This frame closes the top of a pool cleaner's debris basket and carries a filter cloth, 1.8 mm thick in all, welded to its underside.

Heights are from the basket's rim. The rim is 178 × 126 mm outside, corner radius 10, with walls 2 mm thick that lean inward by 1° going down. Four corner posts inside end at -5.8. In the middle of each short side an ear, 52 mm wide at its root, rises from the rim. At each ear's foot the wall has a slot 22 mm long, from -4.4 to -2. The closed lid has small lugs at +2.1, over the middle of both long sides, and its underside is at +6.5 in the middle.

Water leaves upward through the cloth. If it clogs, the full 0.03 bar pushes the frame up and the basket's walls outward. The owner removes it by hand to rinse it. 150,000 a year.

Posts and cloth put the frame's underside at -4 mm. From there I mould a PP plate 2 mm thick with eight windows of about 35 × 50 mm, so most of the area stays open.

Suction would bow the basket's walls away from the cloth and open a gap. So the frame has a lip, 1.5 mm thick, that reaches over the rim and down its outside with 0.15 mm of play. It leaves out only the ears. Two barbs, 20 mm long and 0.9 mm proud, snap into the slots, and the lid's lugs keep the frame down.

Three ribs, 1.5 mm thick, run across the short span on the bars between the windows. With a fully clogged cloth each carries 40 × 121 × 0.003 = 15 N. As a simple beam that means about 20 MPa and 6 mm of bow. PP survives it, but the middle then rests on the lid, 4.7 mm above. This is the weak case, and it is to be tested.

The part in FreeCAD (millimetres):

```python
"""Filter frame. z = 0 is its underside, 4 mm below the basket's rim; BASKET_H, FRAME_Z and FRAME_TOP count from the basket's underside."""

import FreeCAD as App
import Part
from FreeCAD import Vector
from math import radians, tan

SIDES = (1, -1)
THIN = 2.0
DRAFT = 0.7
PLAY = 0.3
BASKET_W = 178
BASKET_L = 126
BASKET_H = 80
BASKET_R = 10
BASKET_DRAFT = 1
FRAME_Z = 76
BASKET_EAR, FRAME_CREST = 26, THIN - 0.5  # half width of an ear at its root; height of the crest of the frame's barbs
FRAME_LIP, FRAME_GAP = 1.5, 0.15  # the frame's lip reaches over the rim and holds the walls against the suction: thickness, play
FRAME_TOP = BASKET_H + PLAY + FRAME_LIP


def lean(height, draft=DRAFT):
    return abs(height) * tan(radians(draft))


def rectangle(x0, x1, y0, y1, z, r=0):
    """A closed wire at height z, with round corners if r is given."""
    if not r:
        return Part.makePolygon([Vector(x0, y0, z), Vector(x1, y0, z), Vector(x1, y1, z), Vector(x0, y1, z), Vector(x0, y0, z)])
    centres = ((x1 - r, y1 - r), (x0 + r, y1 - r), (x0 + r, y0 + r), (x1 - r, y0 + r))
    arcs = [Part.makeCircle(r, Vector(x, y, z), Vector(0, 0, 1), 90 * i, 90 * i + 90) for i, (x, y) in enumerate(centres)]
    edges = []
    for i, arc in enumerate(arcs):
        following = arcs[(i + 1) % 4]
        edges += [arc, Part.makeLine(arc.Vertexes[-1].Point, following.Vertexes[0].Point)]
    return Part.Wire(edges)


def block(x0, x1, y0, y1, z0, z1, r=0, draft=DRAFT):
    """A rib or pocket with round corners: of the given size at z0, and narrower toward z1."""
    x0, x1 = sorted((x0, x1))
    d = lean(z1 - z0, draft)
    start = rectangle(x0, x1, y0, y1, z0, r)
    end = rectangle(x0 + d, x1 - d, y0 + d, y1 - d, z1, r - d if r else 0)
    return Part.makeLoft([start, end], True, True)


def frame_size():
    less = 2 * (THIN + lean(BASKET_H - FRAME_Z, BASKET_DRAFT) + PLAY)
    return BASKET_W - less, BASKET_L - less


def rim_block(grow, z0, z1, draft=DRAFT):
    x, y = BASKET_W / 2 + grow, BASKET_L / 2 + grow
    return block(-x, x, -y, y, z0, z1, BASKET_R + grow, draft)


def rim_groove():
    """The filter frame's groove for the basket's rim, with a lead-in."""
    (w, l), depth = frame_size(), FRAME_TOP - FRAME_LIP - FRAME_Z
    groove = rim_block(FRAME_GAP, 0, depth).fuse(rim_block(FRAME_GAP + 0.5, 0, FRAME_CREST, 30)).removeSplitter()
    return groove.cut(block(-w / 2, w / 2, -l / 2, l / 2, 0, depth, BASKET_R - THIN, -DRAFT))


def ear_gaps():
    """The frame's lip leaves room for the basket's ears."""
    x, y = frame_size()[0] / 2 - THIN + FRAME_LIP, BASKET_EAR + 1
    return [block(s * x, s * BASKET_W, -y, y, FRAME_CREST, z, draft=-DRAFT) for s in SIDES for z in (0, FRAME_TOP - FRAME_Z)]


(w, l), top = frame_size(), FRAME_TOP - FRAME_Z
pitch = w / 4 - 3

lip = rim_block(FRAME_GAP + FRAME_LIP, FRAME_CREST, top).fuse(rim_block(FRAME_GAP + FRAME_LIP, FRAME_CREST, 0, 15)).removeSplitter()
lip = lip.makeChamfer(0.8, [e for e in lip.Edges if e.CenterOfMass.z > top - 0.01])
pocket = block(THIN - w / 2, w / 2 - THIN, THIN - l / 2, l / 2 - THIN, top, 0, BASKET_R - 2 * THIN)
for tool in (rim_groove(), *ear_gaps(), pocket):
    lip = lip.cut(tool)

frame = Part.Face(rectangle(-w / 2, w / 2, -l / 2, l / 2, 0, BASKET_R - THIN)).extrude(Vector(0, 0, THIN))
x, y = (w / 4 - 8) / 2, (l / 2 - 11) / 2
window = Part.Face(rectangle(-x, x, -y, y, 0, 3)).extrude(Vector(0, 0, THIN))
for i in range(4):
    for s in SIDES:
        frame = frame.cut(window.translated(Vector((i - 1.5) * pitch, s * (l / 2 - 6) / 2, 0)))
frame = frame.fuse(lip).removeSplitter()

rib = block(-FRAME_LIP / 2, FRAME_LIP / 2, 1 - l / 2, l / 2 - 1, THIN, top)
frame = frame.multiFuse([rib.translated(Vector(i * pitch, 0, 0)) for i in (-1, 0, 1)]).removeSplitter()

barbs = []
for s in SIDES:
    points = [(w / 2 - 1, 0), (w / 2, 0), (w / 2 + 0.9, FRAME_CREST), (w / 2 + 0.9, THIN), (w / 2 - 1, THIN), (w / 2 - 1, 0)]
    profile = Part.makePolygon([Vector(s * px, -10, pz) for px, pz in points])
    barbs.append(Part.Face(profile).extrude(Vector(0, 20, 0)))
frame = frame.multiFuse(barbs).removeSplitter()

result = frame
Part.show(result)
```
